The rear shell of an outdoor camera head closes the housing behind a front shell, and comes off for service. The tilt axis is the datum. Together the shells form a 157 mm ball cut to 96 mm wide, with a round recess of 121 mm on each side, down to 43 mm from the middle. The front shell ends 16 mm behind the axis and carries a 2 mm rubber gasket, to be squeezed to 1.6 mm.

Four M3 threaded bosses in the front shell face backward, 10 mm ahead of the axis, at ±31 mm across and ±56 mm up and down. The camera block reaches 40 mm behind the axis, 25 mm to each side and from 1 to 51 mm above it. Sun, rain and splashed mud; 100 a year for three years, with a smooth, tight surface.

Three hundred shells are few for a mould, but a printed one would need sealing and smoothing each time. I mould it in ASA, which stands sunlight. To keep the tool cheap it has only two halves and no slides: the outside narrows towards the back, while the recesses open towards the front and are formed by the core.

The shell is 3 mm thick, and about 2 mm behind the recesses at the split. The edge between each recess and the ball is thicker, nearly 5 mm, and so is the root of each screw post on the side away from the middle, a good 5 mm. The moulder must hold the pressure long enough that neither sinks. It clears the camera block.

Four hollow posts run forward to the front shell's bosses and touch them. These stops leave a gap of 1.6 mm at the rim, so tightening the screws harder can't crush the gasket. Each post has a 7 mm well with a 4 mm floor, so a short M3 screw does, and its head is sunk. The wells are open to the rain, and their screw holes lead into the housing past the gasket. Only bare plastic faces meet there, so I bed each screw's head in neutral silicone sealant on the floor of its well. Whenever the shell has been off, the old sealant must be cleaned away and renewed, and have a day to cure before the camera goes out in the rain. Apart from the short screw holes, the walls along the pull have 0.6° of draft, and the long inside corners are rounded by 0.8 mm.

The part in FreeCAD (millimetres):

```python
"""Head back."""

from math import radians, tan
import FreeCAD as App
import Part
from FreeCAD import Vector

SHELL = 3
DRAFT, ROOT_R = 0.6, 0.8  # the mould's draft in degrees, and the radius of the long inside corners
TAPER = tan(radians(DRAFT))
WELL_D = 7
WELL_WALL = 2
WELL_FLOOR = 4
TRUNNION_Y = 43
BALL_D = 157
BALL_W = 96
SPLIT_X = 16
HEAD_GAP = 1.6
DISH_D = 121
BACK_FLANK_Y = 41
BACK_SCREWS, BACK_BOSS_X = [(y, z) for y in (-31, 31) for z in (-56, 56)], -10
CLEAR = {3: 3.4, 4: 4.5, 5: 5.5, 6: 6.6, 8: 9, 10: 11, 12: 13.5}


def rod(d, z0, z1, axis, origin=Vector()):
    return Part.makeCylinder(d / 2, z1 - z0, origin + axis * z0, axis)


ARMS = [Vector(0, -1, 0), Vector(0, 1, 0)]  # outward on the tilt axis
BACKWARD = Vector(1, 0, 0)  # to the back of the head


def peg(d, tip, root, axis, origin=Vector()):
    """A moulded boss or a core pin: d across at its tip, and drafted from there."""
    length = root - tip
    return Part.makeCone(d / 2, d / 2 + TAPER * length, length, origin + axis * tip, axis)


def inside_corners(body):
    """The long edges at which two faces meet in a hollow."""
    def hollow(vertex):
        on_inner_ball = abs(vertex.Point.Length - (BALL_D / 2 - SHELL)) < 0.01
        on_dish_floor = abs(abs(vertex.Y) - TRUNNION_Y) < 1
        return on_inner_ball or on_dish_floor
    # the edges in the split face itself stay sharp
    return [edge for edge in body.Edges
            if edge.CenterOfMass.x > SPLIT_X + HEAD_GAP + 1 and all(hollow(v) for v in edge.Vertexes)]


def between_flanks(half, taper):
    """Two flat flanks that stand so far out at the split, and open toward the back by the taper."""
    points = [Vector(SPLIT_X + way * BALL_D, side * (half + way * taper * BALL_D), -BALL_D)
              for way, side in ((-1, -1), (1, -1), (1, 1), (-1, 1))]
    plan = Part.Face(Part.makePolygon(points + points[:1]))
    return plan.extrude(Vector(0, 0, 2 * BALL_D))


def ball(d, half, taper=0):
    return Part.makeSphere(d / 2, Vector(), Vector(0, 1, 0)).common(between_flanks(half, taper))


dishes = [peg(DISH_D, TRUNNION_Y, BALL_W, arm).cut(between_flanks(TRUNNION_Y, TAPER)) for arm in ARMS]

screws = [Vector(0, y, z) for y, z in BACK_SCREWS]
well_limit = ball(BALL_D - SHELL, TRUNNION_Y)
# they meet the head's bosses, and so limit the gasket's squeeze
wells = [peg(WELL_D + 2 * WELL_WALL, BACK_BOSS_X, BALL_D, BACKWARD, screw).common(well_limit) for screw in screws]

back = ball(BALL_D, BALL_W / 2, -TAPER)
back = back.common(Part.makeBox(BALL_D, 2 * BALL_D, 2 * BALL_D, Vector(SPLIT_X + HEAD_GAP, -BALL_D, -BALL_D)))
back = back.cut(ball(BALL_D - 2 * SHELL, BACK_FLANK_Y, -TAPER))
for dish in dishes:
    back = back.cut(dish)
back = back.multiFuse(wells).removeSplitter()
back = back.makeFillet(ROOT_R, inside_corners(back))
for screw in screws:
    back = back.cut(rod(CLEAR[3], BACK_BOSS_X, BALL_D, BACKWARD, screw))
    # each screw's head is bedded in silicone sealant on this floor, as its hole leads in past the gasket
    back = back.cut(peg(WELL_D, BACK_BOSS_X + WELL_FLOOR, BALL_D, BACKWARD, screw))

result = back.removeSplitter()
Part.show(result)
```
